The inner fan of our bench-top furnace cools the magnetron, and its impeller is yours. It draws room air in through a grille and drives it toward the motor. The aim is about 8 l/s through the magnetron's fins, an estimate still to be tested.

Measure from the motor's mounting face toward the grille:
- The shaft is 4 mm across and ends at 22. From 6 onward it has a flat, 1.5 from its axis.
- Two screw heads, 40 apart across the shaft, reach to 3.9.
- The blades run in a round throat of 109 bore, from 1.5 to 23.5.

A bought spring ring, 8 bore, 9 outside and 6 long, is available to keep the grip on the shaft.

Seen from the grille, the shaft turns counter-clockwise at 2900 rpm. Torque is 0.012 N m rated and 0.018 peak. We need 200 a year.

At 200 a year a mould would not pay, so I print the impeller in PA12 powder, which also supports the slanting blades as they are built.

Seven flat blades, 1.6 thick, stand at 30 degrees. They are 31 wide near the tip and take 31 x sin 30 + 1.6 x cos 30 = 17 along the shaft, inside the throat's 22. The tips sweep 105.8 and leave 1.6 all round. Tip speed is π x 0.1058 x 2900 / 60 = 16 m/s, so spinning stress is only about 1000 x 16² Pa = 0.26 N/mm².

The hub is 30 across and 18 long. Its D-shaped bore stops where the shaft's flat begins, at 6, so the blades pass more than 4 clear of the screw heads. The flat carries the torque.

The bore is drawn at its finished 3.96, a light press of 0.04. Powder printing can't hold that: it may miss so small a bore by about 0.2, which leaves the hub loose or too tight to fit. The bore must therefore be printed small, 3.6 across with its flat 1.3 from the axis, and then broached to the drawn D. Nylon relaxes, so a press alone would loosen. The hub's 8 mm nose is therefore slit, and the spring ring holds it shut. A pocket 22 across gives the ring room.

CAD program (build123d, mm):

```python
"""Impeller. The origin is on the shaft's axis in the hub's end, 6 from the motor's mounting face; z points toward the grille."""

from build123d import *

IMPELLER_D = 106
IMPELLER_HUB_D = 30
IMPELLER_L = 18
BLADES, BLADE_CHORD, BLADE_ANGLE, BLADE_T = 7, 32, 30, 1.6
SHAFT_D, SHAFT_FLAT, SHAFT_PRESS = 4, 1.5, 0.04
NOSE_D = 8
NOSE_Z = 8
NOSE_SLIT = 1
HUB_POCKET_D = 22
CUT = Mode.SUBTRACT
BASE = (Align.CENTER, Align.CENTER, Align.MIN)


def boss(d, length, *places, mode=Mode.ADD):
    with Locations(*(places or [(0, 0, 0)])):
        Cylinder(d / 2, length, align=BASE, mode=mode)


def outline(points, plane=Plane.XY):
    """A sketch through points (u, v), or (u, v, corner radius)."""
    with BuildSketch(plane) as sketch:
        Polygon(*[p[:2] for p in points], align=None)
        for u, v, r in (p for p in points if len(p) == 3):
            fillet(sketch.vertices().sort_by_distance((u, v, 0))[0], r)
    return sketch.sketch


def prism(points, length, plane=Plane.XY, mode=Mode.ADD):
    extrude(outline(points, plane), length, dir=plane.z_dir, mode=mode)


def blades(count, hub_d, tip_d, chord, pitch, t, z):
    """Flat blades, set at the pitch angle round z."""
    with BuildPart() as blade:
        prism([(hub_d / 2 - 3, -0.3 * chord), (tip_d / 2, -chord / 2, 3), (tip_d / 2, chord / 2, 3), (hub_d / 2 - 3, 0.3 * chord)], t, Plane.XY.rotated((pitch, 0, 0)).offset(-t / 2))
        Cylinder(tip_d / 2 - 0.1, chord, mode=Mode.INTERSECT)
    with Locations((0, 0, z)), PolarLocations(0, count):
        add(blade.part)


with BuildPart() as impeller:
    boss(IMPELLER_HUB_D, IMPELLER_L)
    blades(BLADES, IMPELLER_HUB_D, IMPELLER_D, BLADE_CHORD, BLADE_ANGLE, BLADE_T, IMPELLER_L / 2)
    with BuildSketch():
        Circle((SHAFT_D - SHAFT_PRESS) / 2)
        with Locations((SHAFT_FLAT, 0)):
            Rectangle(SHAFT_D, SHAFT_D, align=(Align.MIN, Align.CENTER), mode=CUT)
    extrude(amount=IMPELLER_L, mode=CUT)
    # Slit nose, which a spring ring keeps shut on the shaft
    with BuildSketch(Plane.XY.offset(NOSE_Z)):
        Circle(HUB_POCKET_D / 2)
        Circle(NOSE_D / 2, mode=CUT)
        Rectangle(NOSE_SLIT, NOSE_D + 2)
    extrude(amount=IMPELLER_L, mode=CUT)

result = impeller.part
```
